- Left half of the hollow arm that links the pan joint to the roll joint of a drone's gimbal. The right half meets it at the plane x 0.
- Datum: where the vertical pan axis crosses the horizontal roll axis; y aft, z up.
- Pan joint: spigot 28 mm across, 5 mm long, pointing down from z 84.5.
- Roll joint: spigot of the same size, pointing aft from y 86.
- Both joint bodies are 32 mm across. Each spigot has a threaded M2 hole facing left, 2.5 mm from its shoulder.
- Parts that roll sweep 69 mm round the roll axis, forward of y 68.
- Load: 9.3 N, centred 16 mm ahead of the pan axis; three times that in a landing.
- Eight thin wires run inside from joint to joint.

Wires inside and joints at both ends suggest a tube, but a bent tube can't leave a mould. Split down its middle, the arm becomes open channels with a straight pull. I mould this half in PA6-GF30, with 1.6 mm walls.

It runs aft with its underside at z 72.5, or 70.5 under the pan joint, above the 69 mm sweep, then turns down behind the roll joint. Each half is 9 mm deep along the limb and 16 mm at the joints. In side view the limb is 10.5 mm high along the top and 12 mm wide where it drops.

In the drop the load acts on a lever of 94 + 16 = 110 mm. In a landing that makes 28 x 0.11 = 3.1 N m. The closed section has about 290 mm³, so the stress is near 11 MPa, somewhat more with the rounded edges.

Half-barrels of 28.1 mm bore embrace the spigots. One screw hole of 2.2 mm in each clamps the half to the joint, on a small flat boss.

The part in CadQuery (millimetres):

```python
"""Pan arm left. Its origin is the brief's datum, but here x runs aft, y up and z to the left, from the split."""

import math
import cadquery as cq


JOINT_D = 32
JOINT_SPIGOT_D = 28
JOINT_SPIGOT = 5
PAN_HUB = 84.5
ROLL_HUB = 86
LIMB_HALF, LIMB_WALL = 9, 1.6
PAN_ARM_PLAN = [(0, 72.5, 0), (67, 72.5, 8), (88, 33, 16), (88, 0, 0), (100, 0, 0), (100, 36, 26), (74, 83, 16), (0, 83, 0)]


def outline(corners, inset=0):
    """Corners are (x, y, radius), counter-clockwise; inset moves the outline inward."""
    points, path = [cq.Vector(x, y, 0) for x, y, _ in corners], cq.Workplane("XY")
    for k, (_, _, radius) in enumerate(corners):
        before = (points[k] - points[k - 1]).normalized()
        after = (points[(k + 1) % len(points)] - points[k]).normalized()
        half = math.atan2(before.cross(after).z, before.dot(after)) / 2
        inward, convex = cq.Vector(0, 0, 1).cross(before + after).normalized(), math.copysign(1, half)
        corner = points[k] + inward * (inset / math.cos(half))
        r = radius and radius - convex * inset
        reach = r * abs(math.tan(half))
        start, end = corner - before * reach, corner + after * reach
        path = path.lineTo(start.x, start.y) if k else path.moveTo(start.x, start.y)
        if r:
            middle = corner + inward * (convex * (r / math.cos(half) - r))
            path = path.threePointArc((middle.x, middle.y), (end.x, end.y))
    return path.close()


def spun(profile, on):
    """The profile's (diameter, z) points revolved about the plane's normal."""
    solid = cq.Workplane("XZ").polyline([(d / 2, z) for d, z in profile]).close().revolve(360, (0, 0, 0), (0, 1, 0))
    return cq.Workplane(obj=solid.val().moved(on.location))


PAN_ARM_HUBS = [
    (cq.Plane((0, PAN_HUB, 0), (1, 0, 0), (0, -1, 0)), 14),
    (cq.Plane((ROLL_HUB, 0, 0), (0, -1, 0), (1, 0, 0)), 16),
]


def limb_body(plan, hubs, inset=0):
    """Half of a gimbal arm: a channel that ends in barrels round the joints' spigots."""
    body = outline(plan, inset).extrude(LIMB_HALF - inset, taper=2).faces(">Z").edges().fillet(3 - inset)
    bore = JOINT_D - inset / LIMB_WALL * (JOINT_D - JOINT_SPIGOT_D - 0.1)
    for face, depth in hubs:
        body = body.union(spun([
            (0, 0),
            (bore, 0),
            (bore, depth - 2.6 - inset / 2),
            (bore - 3.6 + inset, depth - 0.8 - inset),
            (0, depth - inset),
        ], face))
    return body.cut(cq.Workplane("XY").rect(300, 300).extrude(-JOINT_D))


half = limb_body(PAN_ARM_PLAN, PAN_ARM_HUBS).cut(limb_body(PAN_ARM_PLAN, PAN_ARM_HUBS, LIMB_WALL))

hub_screws = [(0, PAN_HUB - JOINT_SPIGOT / 2), (ROLL_HUB + JOINT_SPIGOT / 2, 0)]
bosses = (
    cq.Workplane("XY")
    .workplane(offset=JOINT_D / 2 - 1)
    .pushPoints(hub_screws)
    .circle(4.6 / 2)
    .extrude(1.2, taper=2)
)
holes = (
    cq.Workplane("XY")
    .workplane(offset=JOINT_SPIGOT_D / 2 - 1)
    .pushPoints(hub_screws)
    .circle(2.2 / 2)
    .extrude(JOINT_D - JOINT_SPIGOT_D / 2 + 1)
)

result = half.union(bosses).cut(holes)
```
